Sixteen cables and hoses come up through the middle of a robot's rotating column. They need a stand that holds them above the turning axis and sends most of them on in two conduits.

Datum: the turning axis at the column's inner floor, x forward, heights from the floor, mm. The floor has two M8 threads at x = ±25, y = −64. A motor's side stands at x = −55.

Three bought clamps mount on the stand, each with two level M6 screws placed evenly about x = 0. On the side that faces the axis: the bundle clamp at height 177, screws 83 apart, and a 36 mm conduit's clamp at 315, screws 48 apart. On the other side: a 54 mm conduit's clamp at 285, screws 66 apart. The clamps' feet want a flat face near y = −90.

Allow for a sideways pull of 100 N at the top clamp as the arm moves. Indoors, dusty, some splash. 400 a year.

All three clamps can share one upright plate, two on its front and one on its back. With a single fold at the bottom for a foot, the post is one laser-cut piece of 6 mm S355, painted.

The plate is 100 mm wide. The widest clamp's screws are 83 mm apart, which leaves 8.5 mm to each edge, and the motor's side stays 5 mm away. It is 328 mm high, 13 mm above the top screws.

The pull of 100 N at 315 mm bends the plate with 31.5 N m. On a section of 100 x 6 mm that is about 52 MPa, and the top gives by about 3 mm, which a hose stand can bear.

The M6 threads are cut straight into the 6 mm plate, so no nuts are needed in the narrow space. The fold has an inner radius of 9 mm. The foot turns toward the axis, where the two floor threads are.

CAD program (build123d, mm):

```python
"""Hose post."""

import math
from collections import namedtuple
from build123d import *

Holes = namedtuple("Holes", "plane points d depth kind", defaults=["drilled"])
Seat = namedtuple("Seat", "plane d bores cord", defaults=[(), 0])
Bearing = namedtuple("Bearing", "bore outside width")
Sheet = namedtuple("Sheet", "thick outline radius holes tab tab_holes", defaults=[0, ()])
PX = (1, 0, 0)
PY = (0, 1, 0)
PZ = (0, 0, 1)


def facing(normal, x=0, y=0, z=0):
    return Plane((x, y, z), PY if normal[0] else PX, normal)


PITCH = {3: 0.5, 4: 0.7, 5: 0.8, 6: 1, 8: 1.25, 10: 1.5, 12: 1.75, 16: 2}
CLEAR = {3: 3.4, 4: 4.5, 5: 5.5, 6: 6.6, 8: 9, 10: 11, 12: 13.5, 16: 17.5}
DRILL_POINT, JIG_POINT = 140, 118
TAP_RUN_OUT = 3  # pitches
TUBE_SEAL = Bearing(80, 100, 10)
COLUMN_FLOOR = 508
TUBE_SEAT = Seat(facing(PZ, z=COLUMN_FLOOR), 120, ((TUBE_SEAL.outside, TUBE_SEAL.width), (84, 28)))
POST_THREADS = Holes(TUBE_SEAT.plane, ((-25, -64), (25, -64)), 8, 14, "tapped")
POST_HALF, POST_CLAMPS = 50, ((285, 33), (315, 24), (177, 41.5))  # height, half the distance of the screws
HOSE_POST = Sheet(6, ((POST_HALF, -78), (POST_HALF, -53), (-POST_HALF, -53), (-POST_HALF, -78)), 4, tuple((x, y, CLEAR[8]) for x, y in POST_THREADS.points), 328,
                  tuple((POST_HALF + side * half, high, 5) for high, half in POST_CLAMPS for side in (-1, 1)))


def turn(profile, plane=Plane.XY, mode=Mode.ADD, blend=0):
    """Revolves points (diameter, height) about the plane's normal; blend rounds the corners between the two end faces."""
    with BuildSketch(Plane(plane.origin, plane.x_dir, -plane.y_dir)) as half:
        with BuildLine():
            Polyline(*[(d / 2, z) for d, z in profile], close=True)
        make_face()
        if blend:
            fillet([v for v in half.vertices() if any(math.dist((v.X, v.Y), (d / 2, z)) < 0.01 for d, z in profile[2:-2])], blend)
    return revolve(half.sketch.faces(), Axis(plane.origin, plane.z_dir), mode=mode)


def spots(holes, lift=0):
    """The plane of each hole of a set."""
    return [Plane(holes.plane.from_local_coords((x, y, lift)), holes.plane.x_dir, holes.plane.z_dir) for x, y in holes.points]


def pitch(holes):
    return {"tapped": PITCH.get(holes.d), "fine": 1 if holes.d <= 10 else 1.5, "extra fine": 1}.get(holes.kind, 0)


def drill(*sets, point=DRILL_POINT):
    for holes in sets:
        d, deep = holes.d, holes.depth
        shape = [(0, 0), (d, 0), (d, -deep)]
        if pitch(holes):
            d, deep = d - pitch(holes), deep + TAP_RUN_OUT * pitch(holes)
            shape += [(d, -holes.depth), (d, -deep)]
        if holes.kind == "reamed" and point != JIG_POINT:
            d, deep = d - 0.2, deep + 1
            shape += [(d, -holes.depth), (d, -deep)]
        bit = turn([*shape, (0, -deep - d / 2 / math.tan(math.radians(point / 2)))], mode=Mode.PRIVATE).solid()
        add([bit.moved(at.location) for at in spots(holes)], mode=Mode.SUBTRACT)


def tab_plane(sheet):
    """The inner face of a sheet's tab: x along the fold, y up."""
    start, along = Vector(sheet.outline[-1]), (Vector(sheet.outline[0]) - Vector(sheet.outline[-1])).normalized()
    return Plane(start + along.cross(Vector(PZ)) * 1.5 * sheet.thick, along, along.cross(Vector(PZ)))


def tab_threads(sheet):
    return Holes(tab_plane(sheet).offset(sheet.thick), tuple(h[:2] for h in sheet.tab_holes), 6, sheet.thick + 3, "tapped")


def web(sheet):
    folded = [Vector(sheet.outline[k]) for k in (0, -1) if sheet.tab]
    with BuildSketch() as flat:
        Polygon(*sheet.outline, align=None)
        fillet([v for v in flat.vertices() if all((Vector(v) - end).length > 0.01 for end in folded)], sheet.radius)
        for x, y, d in sheet.holes:
            with Locations((x, y)):
                Circle(d / 2, mode=Mode.SUBTRACT)
    return flat.sketch


def fold(sheet):
    """The web, and its tab on an inner radius of one and a half thicknesses."""
    t, r = sheet.thick, 1.5 * sheet.thick
    extrude(web(sheet), t, dir=PZ)
    if sheet.tab:
        tab = tab_plane(sheet)
        with BuildSketch(Plane(Vector(sheet.outline[0]), tab.z_dir, -tab.x_dir)) as edge:
            with BuildLine():
                CenterArc((0, r + t), r + t, -90, 90)
                CenterArc((0, r + t), r, -90, 90)
                Polyline((r + t, r + t), (r + t, sheet.tab), (r, sheet.tab), (r, r + t))
                Line((0, 0), (0, t))
            make_face()
        extrude(edge.sketch, math.dist(sheet.outline[0], sheet.outline[-1]), dir=-tab.x_dir)
        drill(tab_threads(sheet))


sheet = HOSE_POST

with BuildPart() as part:
    fold(sheet)

result = part.part
```
